Design the body of a 5 L laboratory bottle, 30,000 a year. Bottles stand side by side, ten to a metre, on shelves 420 mm deep with 270 mm clear. Users pull one out from the front, read its litres there, carry it one-handed and pour. Full weight is 54 N; the carrying hold must take 162 N.

Datum: rim plane and neck axis. The screw cap is 60.5 mm across and reaches from 4.1 mm beyond the rim to 17.4 mm behind it. Its thread, 52.5 x 4.23 mm, one start, right hand, lies 2.4 to 14.9 mm behind. Its bead, 51 mm across, lies 1.4 mm behind; a 36 mm boss enters the mouth. Its flat gasket, 39 to 52 mm diameter, presses on the rim with 200 N.

A 35 mm nozzle must enter. The body is autoclaved open at 121 °C. Moulds open in two halves, without slides.

A hollow body with two handles, from a mould without slides, points to extrusion blow moulding. Natural PP withstands 121 °C and shows the level.

The body is 374 x 89 x 241 mm, which leaves 11 mm of each 100 mm place for bulging sides. The neck is on the front, so the cap faces the user and takes no shelf height. Side pockets leave two hollow bars of 30 x 23 mm, one level with the top for carrying and one up the front for pulling. The front bar fills with liquid and carries three of the five litre ticks.

Large or gloved fingers need about 30 mm under the carrying bar. The top pocket's floor therefore lies 185 mm above the base, which makes the eye 32 mm high and stays above the 5 L level at 174 mm. A floor at 195 mm would leave only 22 mm, 8 mm too little.

Behind the rim a 4 mm conical nose narrows the neck from 52.5 to 46 mm, which clears the cap's bead. The rim is faced to a flat land 1.7 mm wide for the gasket. The narrowest bore is 41.6 mm.

Base and rear have no draft, so the bottle stands flat. Their weld is sunk in a channel 1.5 mm deep.

The model, in build123d:

```python
"""Bottle.

x runs from the rear face to the front, z up from the base, and the mould parts on y = 0.
The rim plane lies at x = 368.5 and the neck axis at y = 0, z = 208.
"""

from math import cos, radians, tan
from build123d import *

LENGTH, WIDTH, HEIGHT = 374, 89, 241
WALL = 2.1
EDGE_R, CORNER_R, EYE_R = 7, 10, 10
DRAFT, POCKET_DRAFT = 1, 2
SHOULDER_X = 347
KNEE_Z, KNEE_R, LEAN = 76, 80, 14  # above the foot the front leans back
THROAT_Z = KNEE_Z + (LENGTH - SHOULDER_X) / tan(radians(LEAN))
BAR_W, BAR_T = 30, 23  # section of both hollow handles
TOP_X, TOP_L, TOP_Z, TOP_R = 198, 106, 185, 11  # top pocket: middle, length, floor (low enough for gloved fingers), corners
GRIP_Z0, GRIP_Z1, GRIP_DEPTH, GRIP_R = 75, 179, 53, 14  # front pocket: floor, roof, depth, corners
FLARE_R = 20  # where the handles run into the body
RIDGE = 1  # the pockets' walls rise to the weld round each eye
SEAM_W, SEAM_H = 0.8, 0.25
CHANNEL_H, CHANNEL_R = 1.5, 17  # sinks the weld of base and rear clear of the shelf
PAD_Z, PAD_L, PAD_W, PAD_H = 33, 36, 30, 0.3  # low oval pad on the foot
TICK_Z = (34, 66, 101, 138, 174)  # levels of 1 to 5 L of water, with the sides bulging under it
TICK_L, TICK_W, TICK_DEPTH = 12, 1.8, 0.4
THREAD_D = 52.5
THREAD_DEPTH = 1.2
NECK_Z, NECK_L, NECK_R = 208, 21.5, 1.5
RIM_D, NOSE_L = 46, 4  # a conical nose lifts the mouth's sill and ends in the sealing land
MOUTH_D, MOUTH_LEAD = 41, 0.8
COLLAR_D, COLLAR_L = THREAD_D - 2 * THREAD_DEPTH, 3  # the plain neck under the thread
RIM_X = SHOULDER_X + NECK_L
BORE = COLLAR_D - 2 * WALL  # the blown thread stands on the full wall
MOUTH = [RIM_X, 0, NECK_Z]
RIM = Plane(MOUTH, x_dir=(0, 0, 1), z_dir=(1, 0, 0))
DOWN = (Align.CENTER, Align.CENTER, Align.MAX)


def sharp_edges(part):
    """The edges of a half body that are still to be rounded: all creases off the parting plane."""
    normals = {}
    for face in part.faces():
        for edge in face.edges():
            normals.setdefault(edge, []).append(face.normal_at(edge @ 0.5))
    return [edge for edge, n in normals.items() if edge.center().Y < -1 and n[0].get_angle(n[-1]) > 5]


def front(z, back=0):
    """The point at height z that lies so far behind the leaning front."""
    return LENGTH - (z - KNEE_Z) * tan(radians(LEAN)) - back / cos(radians(LEAN)), z


def steel(outline, start):
    """A drafted boss of the mould, which reaches in to start mm from the parting plane."""
    tip = Plane.XZ.offset(start)
    with BuildPart() as boss:
        extrude(tip * outline, WIDTH / 2, dir=tip.z_dir)
        draft(boss.faces().sort_by(Axis.Y)[1:-1], tip, -POCKET_DRAFT)
    return boss.part


def side_outline(grow):
    with BuildSketch() as outline:
        Polygon((0, 0), (LENGTH, 0), front(KNEE_Z), front(THROAT_Z), (SHOULDER_X, HEIGHT), (0, HEIGHT), align=None)
        if grow:
            offset(amount=grow, kind=Kind.INTERSECTION)
    return outline.sketch


def top_outline(grow, top, radius=0):
    with BuildSketch() as outline:
        with Locations((TOP_X, TOP_Z - grow)):
            Rectangle(TOP_L + 2 * grow, top - TOP_Z + grow, align=(Align.CENTER, Align.MIN))
        if radius:
            fillet(outline.vertices(), radius)
    return outline.sketch


def grip_outline(grow, back, radius=0):
    low, high, depth = GRIP_Z0 - grow, GRIP_Z1 + grow, GRIP_DEPTH + grow
    with BuildSketch() as outline:
        Polygon(front(low, depth), front(low, back), front(high, back), front(high, depth), align=None)
        if radius:
            fillet(outline.vertices(), radius)
    return outline.sketch


def eye_outlines(grow):
    return [top_outline(grow - RIDGE, HEIGHT - BAR_T + grow, TOP_R + grow - RIDGE),
            grip_outline(grow - RIDGE, BAR_T - grow, GRIP_R + grow - RIDGE)]


def parting_outline(grow):
    """The body's rounded outline on the parting plane."""
    with BuildSketch() as outline:
        add(side_outline(grow))
        corners = outline.vertices().sort_by(Axis.Y)
        fillet(corners[:2] + corners[4:], CORNER_R + grow)
        fillet(outline.vertices().sort_by(Axis.Y)[4:6], KNEE_R)
        with Locations((CHANNEL_H - grow, CHANNEL_H - grow)):
            RectangleRounded(2 * LENGTH, 2 * HEIGHT, CORNER_R + grow, align=Align.MIN, mode=Mode.INTERSECT)
    return outline.sketch


def bottle_form(inset=0):
    """The bottle as a solid: its outside, or with inset = WALL the room within."""
    with BuildPart() as top_pocket:
        add(steel(top_outline(inset, HEIGHT + BAR_T), BAR_W / 2 - inset))
        fillet(top_pocket.faces().sort_by(Axis.Y)[-1].edges().filter_by(Axis.Z), FLARE_R + inset)
        fillet(top_pocket.faces().sort_by(Axis.Z)[0].edges().sort_by(Axis.Y)[1:], TOP_R + inset)
    with BuildPart() as grip_pocket:
        add(steel(grip_outline(inset, -GRIP_DEPTH), BAR_W / 2 - inset))
        fillet(grip_pocket.faces().sort_by(Axis.Y)[-1].edges().filter_by(Axis.X), FLARE_R + inset)
        fillet(grip_pocket.faces().sort_by(Axis.X)[0].edges().sort_by(Axis.Y)[1:], GRIP_R + inset)
    with BuildPart() as form:
        # One half of the slab; base and rear, on which it stands, shrink free of the mould without draft
        with BuildSketch(Plane.XZ):
            add(side_outline(-inset))
        extrude(amount=WIDTH / 2 - inset)
        draft(form.faces().sort_by(Axis.Y)[1:-1].sort_by(Axis((0, 0, 0), (1, 0, 1)))[2:], Plane.XZ, DRAFT)
        corners = form.edges().group_by(Axis.Y)[1].sort_by(Axis.Z)
        fillet(corners[2:4], KNEE_R)
        fillet(corners[:2] + corners[4:], CORNER_R - inset)
        # Pockets leave the two handles, and the eyes go through behind them
        add([top_pocket.part, grip_pocket.part], mode=Mode.SUBTRACT)
        fillet(sharp_edges(form.part), EDGE_R - inset)
        add([steel(eye, 0) for eye in eye_outlines(inset)], mode=Mode.SUBTRACT)
        fillet(sharp_edges(form.part), EYE_R - inset)
        # The neck's collar blends into the shoulder
        collar = RIM.offset(COLLAR_L + inset - NECK_L)
        with BuildSketch(collar):
            Circle((BORE if inset else COLLAR_D) / 2)
        extrude(amount=-2 * (COLLAR_L + inset))
        split(bisect_by=Plane.XZ)
        fillet([edge for edge in sharp_edges(form.part) if edge.geom_type != GeomType.CIRCLE], NECK_R + inset)
        mirror(about=Plane.XZ)
        # The weld's channel runs along the base, round the heel and up the rear
        with BuildLine(Plane.XZ) as path:
            out = CHANNEL_H - CHANNEL_R
            FilletPolyline((LENGTH, out), (out, out), (out, HEIGHT), radius=CORNER_R + CHANNEL_R)
        with BuildSketch(Plane(path.line @ 0, x_dir=(0, 0, -1), z_dir=(1, 0, 0))):
            Circle(CHANNEL_R + inset)
        sweep(mode=Mode.SUBTRACT)
        # Pad on the foot
        with BuildSketch(Plane.YZ.offset(LENGTH + PAD_H - inset)):
            with Locations((0, PAD_Z)):
                SlotOverall(PAD_L - inset, PAD_W - inset, rotation=90)
        extrude(amount=-WALL)
        # Threaded neck and its nose
        neck_d, rim_d = (BORE, MOUTH_D) if inset else (THREAD_D, RIM_D)
        with BuildSketch(collar):
            Circle(neck_d / 2)
        extrude(amount=RIM_X - NOSE_L - collar.origin.X)
        with Locations(RIM):
            Cone(neck_d / 2, rim_d / 2, NOSE_L, align=DOWN)
    return form.part


def bottle_outside():
    """The outside with its litre scale: the mould's cavity."""
    with BuildPart() as full_line:
        with Locations((front(TICK_Z[-1])[0], 0, TICK_Z[-1])):
            Box(BAR_T, WIDTH, TICK_W)
        add(bottle_form(TICK_DEPTH), mode=Mode.SUBTRACT)
    with BuildPart() as outside:
        add(bottle_form())
        for z in TICK_Z[:-1]:
            x, lean = (front(z)[0], LEAN) if z > KNEE_Z else (LENGTH, 0)
            pad = PAD_H if abs(z - PAD_Z) < PAD_L / 2 else 0
            with Locations(Location((x + pad, 0, z), (0, -lean, 0))):
                Box(2 * TICK_DEPTH, TICK_L, TICK_W, mode=Mode.SUBTRACT)
        # The 5 L line runs on round both flanks of the grip, where the cap can't hide it
        add(full_line.part, mode=Mode.SUBTRACT)
    return outside.part


with BuildPart() as bottle:
    add(bottle_outside())
    # The fine seam that trimming leaves all round and in both eyes; the neck is dressed clean
    with BuildSketch(Plane.XZ):
        add(parting_outline(SEAM_H))
        add(eye_outlines(-SEAM_H), mode=Mode.SUBTRACT)
        with Locations((RIM_X, NECK_Z)):
            Rectangle(2 * NECK_L, COLLAR_D + 2 * NECK_R, mode=Mode.SUBTRACT)
    extrude(amount=SEAM_W / 2, both=True)
    add(bottle_form(WALL), mode=Mode.SUBTRACT)
    # Chamfer in the mouth
    with Locations(RIM):
        Cone(MOUTH_D / 2 - MOUTH_LEAD, MOUTH_D / 2 + MOUTH_LEAD, 2 * MOUTH_LEAD, align=DOWN, mode=Mode.SUBTRACT)

result = bottle.part
```
